Two of these close the ends of a servo rotor, one at the front and one at the back, so 24,000 are needed a year.

- Shaft: 44.05 js5, with a 0.4 fillet at the front shoulder
- The front one fills the 3 mm between that shoulder, 50 across, and the laminated core
- Magnets: a ring from 86.4 to 99.4 across, ending 0.25 short of the plate
- A fibre band under tension is wound over magnets and plates in one pass, at 99.4 across
- The finished rotor is balanced by adding small weights at either end
- 2000 rpm; about 100 °C
- Fitted from the rear of the shaft

The plate lies a quarter of a millimetre from the magnets' ends. Ordinary steel there would draw their flux across from pole to pole, so I use stainless 304, which is hardly magnetic. It is a flat disc with round holes, and so a stamping; only the bore needs a second cut.

The outside is 99.4, level with the magnets, so the band runs on without a step. Thickness is 3, as the front gap asks. The bore is 44 H7, which is 0.02 to 0.056 tight on the shaft; the plate goes on hot. That is the grip when cold. At 100 °C, 80 K up, stainless has outgrown the steel shaft by 44 × 80 × 0.0000055, or 0.02, so the loosest plate has no grip left. It is then held by the varnish that bonds it to the core, and by the band and its resin. One edge of the bore is chamfered 0.5. It leads the plate on, and clears the shoulder's 0.4 fillet.

Twelve holes, 6 across at radius 38, take the balancing weights. A weight can thus go within 15° of any heavy spot's opposite side.

The part in build123d (millimetres):

```python
"""Rotor end plate."""

from build123d import *

LEAD_IN = 0.5
CORE_BORE = 44
CORE_D = 86
MAGNET_T = 6.5
MAGNET_BED = 0.2                # elastic silicone adhesive: 80 K shears it by a fifth at a magnet's ends, which is 0.3 MPa
CROWN_D = CORE_D + 2 * (MAGNET_BED + MAGNET_T)
PLATE_T, PLATE_D = 3, CROWN_D
BALANCE_HOLES, BALANCE_D, BALANCE_R = 12, 6, 38
CUT = Mode.SUBTRACT

with BuildPart() as plate:
    with BuildSketch():
        Circle(PLATE_D / 2)
        Circle(CORE_BORE / 2, mode=CUT)
        with PolarLocations(BALANCE_R, BALANCE_HOLES):
            Circle(BALANCE_D / 2, mode=CUT)
    extrude(amount=PLATE_T)
    chamfer(plate.edges().filter_by(GeomType.CIRCLE).filter_by(lambda e: abs(e.radius - CORE_BORE / 2) < 0.01).sort_by(Axis.Z)[0], LEAD_IN)

result = plate.part
```
